The upper body of a pool cleaner tilts 25 degrees each way on a hollow journal. The hub is fixed to the journal's rear end and keeps it from being drawn out forward.

Measure rearward from the barrel's rear face, along the tilt axis. The barrel has a 44.2 mm bore and 50 mm outside diameter, and sits at the bottom of a 60.8 mm pocket. The journal's pilot, 41.8 mm across, ends at 12.3 mm. Four slots at right angles cross that end, 2.0 mm wide and 3.6 mm deep. A central boss of 8.6 mm ends at 12.8 mm, with a pilot hole for a 4.2 mm screw. A trim cap, 41 mm across with a 41.5 mm bead, snaps in from behind and hides the screw. Owners should be able to lift it.

A pull of 80 N on the hose, which leaves at 30 degrees, gives 69 N along the axis. The hub must run free, and its hollows must flood. We build 40,000 a year in chlorinated water and sun.

Holding 69 N along the axis is a job for one screw, as long as nothing turns it. So the floor, 2.5 mm thick, carries four ribs of 1.7 x 4 mm that drop into the pilot's slots and take all torque. They stiffen the floor under the screw head as well.

The hub is ASA, moulded between two plates. It is 60 mm across in front, which leaves 0.4 mm all round in the pocket, and its edge stands 0.3 mm off the barrel's face. It narrows to about 50 mm over its 27.5 mm length.

A solid wall from the 42 mm bore to the outside would sink, so the front is cored out into two thin walls. A core that ended 19 mm from the front edge would stop 5 mm short of the ledge round the cap, and that ring, twice as thick as the floor, would still sink. So the core goes 2.5 mm deeper, to 21.5 mm, and narrows to 1 mm there. The pilot fits the 42 mm bore closely and centres the hub; a small ring under the floor surrounds the journal's boss.

A groove for the cap's bead, 0.4 mm deep all round with a square shoulder, couldn't come off the mould: the rim would have to stretch by 0.4 / 20.4 = 2% while the rear plate still encloses it. So the cap's seat is open to 41.6 mm right up to the rear, with four lips in it, 8 mm wide and 0.4 mm high, that hold the bead. The front plate shapes their undersides through openings of 8.4 x 2 mm in the floor, clear of ribs and slots. The undersides slope at 45 degrees, so that the cap still lifts. The openings take 4 x 8.4 = 34 mm of the floor's edge, which is 131 mm long, and leave three quarters of it to carry the 69 N. Two slots at the cap's edge take a blade and let water in, and two 3 mm holes flood the room under the floor. Six small ribs round the outside give fingers a hold.

CAD program (CadQuery, mm):

```python
"""Hub. z runs rearward from its front edge, which lies 0.3 behind the barrel's rear face."""

import math
import cadquery as cq

WALL = 2.5
DRAFT = 1
PLAY = 0.3
BIG_CLEAR = 4.6
BIG_BOSS = 8.6
HUB_R, HUB_L, HUB_RIM, HUB_GROOVE, HUB_GRIPS = 30, 27.5, 25.3, 24, 6
CAP_R = 20.5
CAP_SEAT = 15
PILOT_R = 21
HUB_KEY, PRY_SLOT, PRY_TURN = (1.7, 4), (6, 1.6), 120  # a rib's width and height; a slot's width, and its reach outward beyond CAP_R; the slots lie between two grips
HUB_VENT = (16.5, 3)  # its distance from the axis and its diameter
LIP_W, LIP_TURN = 8, 60  # four lips hold the cap; this turn keeps them clear of the ribs and the slots


def ring_piece(width, *points):
    """A piece of a turned ring, cut to a width where it crosses the x axis."""
    ring = cq.Workplane("XZ").polyline(points).close().revolve(360, (0, 0), (0, 1))
    block = cq.Workplane("XY").box(CAP_R, width, HUB_L, centered=(False, True, False))
    return ring.intersect(block.translate((CAP_R / 2, 0, 0)))


def hub_keys():
    """Four ribs under the hub's floor. They stiffen it, and key it to the journal, so that no torque reaches its screw."""
    (width, high), floor = HUB_KEY, CAP_SEAT - WALL
    length = PILOT_R - BIG_BOSS / 2
    return (
        cq.Workplane("XY", origin=(0, 0, floor))
        .polarArray(BIG_BOSS / 2 + 1 + length / 2, 0, 360, 4)
        .rect(length, width)
        .extrude(-high, taper=DRAFT)
    )


bore, floor, (pry_w, pry_h) = PILOT_R, CAP_SEAT - WALL, PRY_SLOT

hub = (
    cq.Workplane("XZ")
    .moveTo(bore, 0)
    .lineTo(HUB_R, 0)
    .spline([(29.3, 10), (27.6, 19), (HUB_RIM, HUB_L - 1)], includeCurrent=True)
    .lineTo(HUB_RIM - 0.6, HUB_L)
    .lineTo(HUB_RIM - 1.8, HUB_L)
    .lineTo(HUB_RIM - 2.1, HUB_GROOVE)
    .lineTo(CAP_R + 0.36, HUB_GROOVE)
    .lineTo(CAP_R + 0.27, CAP_SEAT)
    .lineTo(0, CAP_SEAT)
    .lineTo(0, floor)
    .lineTo(bore - 0.15, floor)
    .close()
    .revolve(360, (0, 0), (0, 1))
)

grip = (
    cq.Workplane("XZ")
    .moveTo(0, 12)
    .lineTo(1.9, 12)
    .lineTo(1.65, 21.6)
    .spline([(1.1, 23), (0, 23.6)], includeCurrent=True)
    .close()
    .revolve(360, (0, 0), (0, 1))
)
grips = (
    cq.Workplane("XY")
    .polarArray(HUB_R - 3, 30, 360, HUB_GRIPS)
    .eachpoint(lambda loc: grip.val().moved(loc))
)
pegs = (
    cq.Workplane("XY", origin=(0, 0, HUB_GROOVE - 1))
    .polarArray(HUB_RIM - 2.8, 30, 360, HUB_GRIPS)
    .circle(2.6 / 2)
    .extrude(HUB_L - HUB_GROOVE, taper=3 * DRAFT)
)
hub = hub.union(grips).union(pegs)

# leaves one wall's thickness under the ledge
cavity = (
    cq.Workplane("XZ")
    .moveTo(bore + 2.1, 0)
    .lineTo(HUB_R - WALL, 0)
    .spline([(26.2, 12), (HUB_RIM - 0.9, HUB_GROOVE - WALL)], includeCurrent=True)
    .lineTo(bore + 2.4, HUB_GROOVE - WALL)
    .close()
    .revolve(360, (0, 0), (0, 1))
)
hub = hub.cut(cavity).union(hub_keys())

# round the journal's boss
nest, low = BIG_BOSS / 2 + PLAY, floor - HUB_KEY[1]
collar = (
    cq.Workplane("XZ")
    .polyline([(nest, floor), (nest + 0.2, low), (nest + 1.6, low), (nest + 1.8, floor)])
    .close()
    .revolve(360, (0, 0), (0, 1))
)
screw_hole = cq.Workplane("XY", origin=(0, 0, floor)).circle(BIG_CLEAR / 2).extrude(WALL)
hub = hub.union(collar).cut(screw_hole)

# slots that flood the cap and take a blade to lift it
pry_deep = HUB_GROOVE - CAP_SEAT
spread = 2 * pry_deep * math.tan(math.radians(DRAFT))  # the draft widens them toward the ledge
slots = (
    cq.Workplane("XY", origin=(0, 0, HUB_GROOVE))
    .polarArray(CAP_R, PRY_TURN, 360, 2)
    .rect(2 * pry_h + spread, pry_w + spread)
    .extrude(-pry_deep, taper=DRAFT)
)

# holes that flood the room under the floor
vents = (
    cq.Workplane("XY", origin=(0, 0, floor))
    .polarArray(HUB_VENT[0], PRY_TURN, 360, 2)
    .circle(HUB_VENT[1] / 2)
    .extrude(WALL)
)
hub = hub.cut(slots).cut(vents)

# lips over the cap's bead, and the openings that the front plate shapes their undersides through, at 45 degrees
lip = ring_piece(
    LIP_W,
    (CAP_R - 0.1, CAP_SEAT + 2),
    (CAP_R + 0.8, CAP_SEAT + 2),
    (CAP_R + 0.8, CAP_SEAT + 4.9),
    (CAP_R - 0.08, CAP_SEAT + 4),
)
opening = ring_piece(
    LIP_W + 0.4,
    (CAP_R - 1.7, floor),
    (CAP_R + 0.33, floor),
    (CAP_R + 0.31, CAP_SEAT + 2.75),
    (CAP_R - 1.7, CAP_SEAT + 4.76),
)
turns = cq.Workplane("XY").polarArray(0, LIP_TURN, 360, 4)
hub = hub.union(turns.eachpoint(lambda loc: lip.val().moved(loc)))
hub = hub.cut(turns.eachpoint(lambda loc: opening.val().moved(loc)))

result = hub
```
